Paint and air hoses pass through a hollow, greased wrist shaft. They need a clean passage that grease cannot enter. Distances run back from the centre of the wrist's first bend.

- Shaft: bore Ø68 from 28 to 170 mm, with a counterbore of Ø69.6, 1.5 mm deep, at its rear end.
- A gear bolts against that rear end; its bore is 65 mm.
- In front stands a hose elbow that does not turn with the shaft. Its straight end, Ø64.5, reaches back from 24.5 to 34.5 mm.
- The elbow carries an O-ring of 2 mm cord at 30.5 mm, on a groove floor of Ø61.5. It must seal while the shaft turns.
- Hoses rub on the inside; leave 65 mm clear.
- Paint solvents may leak in.
- 300 a year.

Only 1.5 mm of radius lies between the hoses' passage and the shaft. The lining must also let an O-ring and hoses slide, and stand solvents. PTFE does all of that, and at this quantity it is turned from tube.

The bore is 65 mm and the outside 67.7 mm, so the wall is 1.35 mm and the liner slides into the shaft with 0.15 mm all round. It starts at 25 mm, 3 mm ahead of the shaft's bore, and so covers the elbow's O-ring with 4.5 mm to spare.

The O-ring has (65 − 61.5) / 2 = 1.75 mm of room for its 2 mm cord. That is a squeeze of 12%, light enough for a turning seal.

At the rear a collar of Ø69.4, 1.65 mm thick, fills the counterbore and stands 0.15 mm out of it. The gear traps it there, so the thin wall needs no screws or glue.

Those 0.15 mm keep grease out. Nothing presses a collar that is just as thick as the counterbore is deep, and grease that creeps along the 0.15 mm gap from the front can pass it into the hoses' passage. With ±0.05 mm on collar and counterbore, the gear squeezes the thicker collar by 0.05 to 0.25 mm, and the soft PTFE seals. The ±0.05 mm on the counterbore's depth is asked of the shaft's designer.

The collar's outer rims, front and rear, stay sharp. Gear and shaft press a ring only (69.4 − 68) / 2 = 0.7 mm wide between them, and the 0.4 mm chamfer of the other corners would leave 0.3 mm of it.

CAD program (build123d, mm):

```python
"""Sleeve liner."""

import math
from build123d import *

def sin(degrees):
    return math.sin(math.radians(degrees))


def cos(degrees):
    return math.cos(math.radians(degrees))


PITCH = {3: 0.5, 4: 0.7, 5: 0.8, 6: 1, 8: 1.25, 10: 1.5, 12: 1.75, 16: 2}  # ISO 261 coarse
CLEAR = {3: 3.4, 4: 4.5, 5: 5.5, 6: 6.6, 8: 9, 10: 11, 12: 13.5, 16: 17.5}  # ISO 273 medium
CBORE = {3: 6.2, 4: 8, 5: 10, 6: 11, 8: 14.5, 10: 17.5, 12: 20}
CSK = 2.24  # ISO 10642 head, in diameters
EDGE = 0.4  # lead-in on turned corners
SLOT_PLAY, SLOT_FLOAT = 0.04, 2  # a dowel's slot is so much wider and longer than the dowel
XY = Plane.XY
BEND, WRIST_OFFSET = 70, 102
BEND_LENGTH = WRIST_OFFSET / sin(BEND)
BORE, LINER_BORE, LINER_COLLAR = 68, 65, (34.7, 1.5)
INNER_END = 170
OUTPUT_END = 64
IDLER_END = 75
LINER_START = 25
COLLAR_NIP = 0.15  # the collar stands so far out of its counterbore, and the gear squeezes it
LINERS = {"sleeve": (INNER_END - LINER_COLLAR[1], INNER_END), "idler": (IDLER_END, BEND_LENGTH - LINER_START), "output": (OUTPUT_END - LINER_COLLAR[1], OUTPUT_END)}  # collar, end


def liner_profile(name):
    (z, end), (collar, width), r = LINERS[name], LINER_COLLAR, BORE / 2 - 0.15
    return [(LINER_BORE / 2, LINER_START), (r, LINER_START), (r, z), (collar, z), (collar, z + width), *[(r, z + width), (r, end)] * (end > z + width), (LINER_BORE / 2, end)]


CUT = Mode.SUBTRACT


def broken(profile, edge=EDGE):
    """A counter-clockwise profile with its square outside corners chamfered."""
    points = []
    for a, b, c in zip(profile[-1:] + profile, profile, profile[1:] + profile[:1]):
        come, go = Vector(b) - Vector(a), Vector(c) - Vector(b)
        if b[0] > 0 and come.normalized().cross(go.normalized()).Z > 0.99 and min(come.length, go.length) > 2.2 * edge:
            points += [tuple(Vector(b) - come.normalized() * edge)[:2], tuple(Vector(b) + go.normalized() * edge)[:2]]
        else:
            points.append(b)
    return points


def outline(points, radius=0, plane=XY):
    with BuildSketch(plane) as sketch:
        with BuildLine():
            Polyline(*points, close=True)
        make_face()
        if radius:
            fillet(sketch.vertices(), radius)
    return sketch.sketch


def spin(profile, plane=XY, mode=Mode.ADD):
    """Revolves a profile of radius and height about a plane's normal."""
    revolve(outline(profile, 0, Plane(plane.origin, plane.x_dir, -plane.y_dir)), Axis(plane.origin, plane.z_dir), mode=mode)


def tap_drill(holes):
    return round(holes.d - (holes.pitch or PITCH[holes.d]) + 0.01, 1)


def drilled_depth(holes):
    """The full diameter's depth of the drill under a blind thread or a reamed seat."""
    return holes.depth + 1.5 if holes.kind == "ream" else holes.sink or holes.depth + 3 * (holes.pitch or PITCH[holes.d])


def dowel_slot(d, plane, inset=0):
    return slot(d + SLOT_FLOAT - 2 * inset, d + SLOT_PLAY - 2 * inset, plane)


def hole_shape(holes):
    r, depth = holes.d / 2, holes.depth
    if holes.kind.startswith("slot"):
        with BuildPart() as shape:
            extrude(dowel_slot(holes.d, XY.offset(0.2)), -depth - 0.2)
        return shape.part
    if holes.kind in ("tap", "ream"):
        core, end = (tap_drill(holes) if holes.kind == "tap" else holes.d - 0.2 - 0.3 * (holes.d > 13)) / 2, drilled_depth(holes)
        side = [(r, 0), (r, -depth), (core, -depth), (core, -end), (0, -end - core * sin(20) / cos(20))]
    elif holes.kind == "cbore":
        side = [(CBORE[holes.d] / 2, 0), (CBORE[holes.d] / 2, -holes.sink), (CLEAR[holes.d] / 2, -holes.sink), (CLEAR[holes.d] / 2, -depth), (0, -depth)]
    elif holes.kind == "csk":
        side = [(CSK * r, 0), (CLEAR[holes.d] / 2, CLEAR[holes.d] / 2 - CSK * r), (CLEAR[holes.d] / 2, -depth), (0, -depth)]
    else:
        side = [(r, 0), (r, -depth), (0, -depth - (holes.kind == "blind") * r * sin(20) / cos(20))]
    with BuildPart() as shape:
        spin([(0, 0.2), (side[0][0], 0.2), *side[holes.kind != "csk":]])
    return shape.part


def drill(groups):
    tools = []
    for holes in groups:
        shape = hole_shape(holes)
        tools += [holes.plane.location * Pos(x, y) * shape for x, y in holes.points]
    add(tools, mode=CUT)


def slot(length, width, plane=XY):
    with BuildSketch(plane) as sketch:
        SlotOverall(length, width)
    return sketch.sketch


profile = liner_profile("sleeve")
profile[-1:] = [(r, INNER_END + COLLAR_NIP) for r in (LINER_COLLAR[0], LINER_BORE / 2)]  # too short a step for a chamfer, so the collar's rim stays sharp
holes = ()

with BuildPart() as part:
    spin(broken(profile))
    if holes:
        drill(holes)

result = part.part
```
